A robot's base joint turns ±180° and is caught by a loose dog that slides a little way along the fixed foot. This part keeps the dog down, guides it and ends its travel. The datum is the dog's middle position on the foot's machined pad, 163 mm from the joint's axis. The dog has a base of 26 x 70 mm sunk flush in the pad, and a shank that rises from it, 18 mm radially by 24 mm along its path, with 3 mm corners. It must travel 33 mm either way and then push with up to 17 kN, applied 24 mm above the pad. The pad has four M8 threads at ±10 and ±82 mm. A pin on the turning side passes overhead, its end 15 mm above the pad. One goes on each of 40 robots a year.

The limit overhead and the 17 kN set nearly everything. I take 12.7 mm flat bar in C45 and mill it in two set-ups.

- **Slot:** 18.4 x 90 mm. That gives the 24 mm shank exactly 33 mm each way, with 0.2 mm of play on either side. It is too narrow for the 26 mm base, so the dog cannot lift out.
- **Bearing stress:** between its rounded corners the shank has 12 mm of flat. 17,000 / (12 x 12.7) = 112 MPa on average, well below C45's yield. The dog tips as it is pushed, so the slot's upper edge bears more.
- **Ends:** at 184 mm long, the plate has 47 mm of solid steel beyond each end of the slot, and the screws sit in it.
- **Height:** counterbores 7 mm deep leave the M8 heads 1 mm proud, at 13.7 mm. The pin passes 1.3 mm above them.

The plate is 38 mm wide, so the strips beside the slot are 9.8 mm each and tie both ends together.

CAD program (build123d, mm):

```python
"""Stop plate."""

import math
from functools import cache
from build123d import *

PAD_T = 12.7
DOG = (18, 24, 42)
DOG_TRAVEL = 33
STOP_PLATE, STOP_SCREWS = (38, 184), (20, 164)
CLEAR = {3: 3.4, 4: 4.5, 5: 5.5, 6: 6.6, 8: 9, 10: 11, 12: 13.5, 16: 17.5}
X, Y, Z = Vector(1, 0, 0), Vector(0, 1, 0), Vector(0, 0, 1)
ON_FLOOR = (Align.CENTER, Align.CENTER, Align.MIN)


def spot(x=0, y=0, z=0, way=Z):
    """A place whose z axis points along way."""
    return Plane((x, y, z), x_dir=Y if abs(way.X) > 0.5 else X, z_dir=way).location


def corners_of(place, width, height):
    return [place * Pos(u * width / 2, v * height / 2) for u, v in ((1, 1), (-1, 1), (-1, -1), (1, -1))]


def outline(*corners, plane=Plane.XY):
    """A sketch through the corners (u, v) or (u, v, radius)."""
    points, ends = [Vector(*c[:2]) for c in corners], []
    for k, (corner, point) in enumerate(zip(corners, points)):
        radius = corner[2] if len(corner) > 2 else 0
        back, on = (points[k - 1] - point).normalized(), (points[(k + 1) % len(points)] - point).normalized()
        half = math.radians(back.get_angle(on)) / 2
        run = radius / math.tan(half)
        ends.append((point + back * run, point + (back + on).normalized() * (radius / math.sin(half) - radius) if radius else None, point + on * run))
    edges = []
    for (start, middle, end), following in zip(ends, ends[1:] + ends[:1]):
        edges += [Edge.make_three_point_arc(start, middle, end)] if middle else []
        edges += [Edge.make_line(end, following[0])] if (end - following[0]).length > 1e-6 else []
    face = Face(Wire(edges))
    return plane * (face if face.normal_at().Z > 0 else -face)


def oblong(u0, u1, v0, v1, radius=0, plane=Plane.XY):
    return outline((u0, v0, radius), (u1, v0, radius), (u1, v1, radius), (u0, v1, radius), plane=plane)


def centred(width, height, radius=0, plane=Plane.XY):
    return oblong(-width / 2, width / 2, -height / 2, height / 2, radius, plane)


def pegs(places, d, height, mode=Mode.ADD):
    with Locations(*places):
        Cylinder(d / 2, height, align=ON_FLOOR, mode=mode)


def holes(places, d, depth, above=0):
    """Holes that go down the z axis of each place, and so far up it."""
    pegs([place * Pos(0, 0, -depth) for place in places], d, depth + above, Mode.SUBTRACT)


@cache
def make_stop_plate():
    with BuildPart() as plate:
        extrude(centred(*STOP_PLATE, 4), PAD_T)
        extrude(centred(DOG[0] + 0.4, DOG[1] + 2 * DOG_TRAVEL, 3), PAD_T, mode=Mode.SUBTRACT)
        holes(corners_of(spot(z=PAD_T), *STOP_SCREWS), CLEAR[8], PAD_T)
        holes(corners_of(spot(z=PAD_T), *STOP_SCREWS), 14, 7)
    return plate.part


result = make_stop_plate()
```
